- First wheel of a servo's reduction train. It is driven by the motor's pinion and turns together with a smaller pinion on the same pin.
- Heights are from the thrust boss under that smaller pinion.
- Motor pinion: 8 teeth, module 0.3, 20°, shift +0.4, centre distance 7.35 mm, heights -0.4 to 1.6. Its seat is machined from the other side of the case, so the centre distance scatters.
- Own pinion: 11 teeth, module 0.3, shift +0.4, turned down to 3.2 mm diameter from 0.1 to 1.4, with full teeth above.
- Room: a round well 13.2 mm across, floor at -0.3; the next wheel passes at 1.8.
- Torque 0.058 N m at stall, 4,100 rpm unloaded, greased.
- Quantity: 200,000 a year; reduction 41 : 8.

At 0.058 N m the tooth force is 0.058 / 0.00615 = 9 N. Aluminium 7075-T6 carries that easily on a face 1.2 mm wide, and it needs no hardening.

With 41 teeth and a shift of -0.4 the wheel is 12.66 across the tips, which leaves 0.27 to the wall of the well. The teeth are thinned by 0.08, so that they do not bind when the motor sits a little close. Play costs little here, because the later meshes divide it.

The hole has the shape of the pinion's turned-down teeth: a 2.8 bore with tooth spaces broached out to 3.18. That is 0.02 tight on the lands, which centre the wheel, while the flanks carry the torque.

The wheel is turned as a plain disc, broached, and then hobbed on that hole, so the teeth run true to the pinion.

CAD program (FreeCAD, mm):

```python
"""First wheel. z = 0 is its underside, which lies 0.2 above the thrust boss."""

import FreeCAD as App
import Part
from FreeCAD import Vector
from math import acos, cos, degrees, pi, radians, sin, tan

PRESSURE_ANGLE = 20
SHIFT = 0.4
PRESS = 0.02


class Teeth:
    def __init__(self, module, count, shift, backlash=0):
        self.module = module
        self.count = count
        self.shift = shift
        self.backlash = backlash

    @property
    def pitch_r(self):
        return self.module * self.count / 2

    @property
    def tip_r(self):
        return self.pitch_r + self.module * (1 + self.shift)

    @property
    def root_r(self):
        return self.tip_r - 2.25 * self.module


class Gear:
    """A pinion whose cut-down teeth are pressed into its wheel, which their broad lands centre. Levels are (from, to), in the servo's own heights, where the thrust boss is at 26.4."""

    def __init__(self, wheel, pinion, wheel_z, spigot_d, pilot_d):
        self.wheel = wheel
        self.pinion = pinion
        self.wheel_z = wheel_z
        self.spigot_d = spigot_d
        self.pilot_d = pilot_d


FIRST = Gear(Teeth(0.3, 41, -SHIFT, 0.08), Teeth(0.3, 11, SHIFT), (26.6, 27.8), 3.2, 2.8)


def polar(r, angle):
    return Vector(r * cos(radians(angle)), r * sin(radians(angle)), 0)


def spline(points):
    curve = Part.BSplineCurve()
    curve.interpolate(points)
    return curve.toShape()


def tooth_outline(teeth, thinner=0, tip_r=None):
    """Involute teeth, one of them centred on +x."""
    pressure, tip_r = radians(PRESSURE_ANGLE), tip_r or teeth.tip_r
    base_r = teeth.pitch_r * cos(pressure)
    start_r, pitch = max(base_r, teeth.root_r), 360 / teeth.count

    def half(r):
        roll = acos(min(base_r / r, 1))
        thick = pi / 2 + 2 * teeth.shift * tan(pressure) - (teeth.backlash + thinner) / teeth.module
        return degrees(thick / teeth.count + tan(pressure) - pressure - tan(roll) + roll)

    radii = [start_r + (tip_r - start_r) * (k / 4) ** 1.5 for k in range(5)]
    foot = half(start_r)
    edges = []
    for k in range(teeth.count):
        mid = k * pitch
        rising = [polar(r, mid - half(r)) for r in radii]
        falling = [polar(r, mid + half(r)) for r in reversed(radii)]
        root_start = polar(teeth.root_r, mid + foot)
        if start_r > teeth.root_r:
            edges.append(Part.LineSegment(polar(teeth.root_r, mid - foot), rising[0]).toShape())
        edges.append(spline(rising))
        edges.append(Part.Arc(rising[-1], polar(tip_r, mid), falling[0]).toShape())
        edges.append(spline(falling))
        if start_r > teeth.root_r:
            edges.append(Part.LineSegment(falling[-1], root_start).toShape())
        edges.append(Part.Arc(
            root_start, polar(teeth.root_r, mid + pitch / 2), polar(teeth.root_r, mid + pitch - foot)
        ).toShape())
    return Part.Face(Part.Wire(edges))


def wheel_hole(gear):
    return tooth_outline(gear.pinion, PRESS, (gear.spigot_d - PRESS) / 2)


gear = FIRST

width = gear.wheel_z[1] - gear.wheel_z[0]
wheel = tooth_outline(gear.wheel).extrude(Vector(0, 0, width))
wheel = wheel.cut(Part.makeCylinder(gear.pilot_d / 2, width))
wheel = wheel.cut(wheel_hole(gear).extrude(Vector(0, 0, width)))

result = wheel
Part.show(result)
```
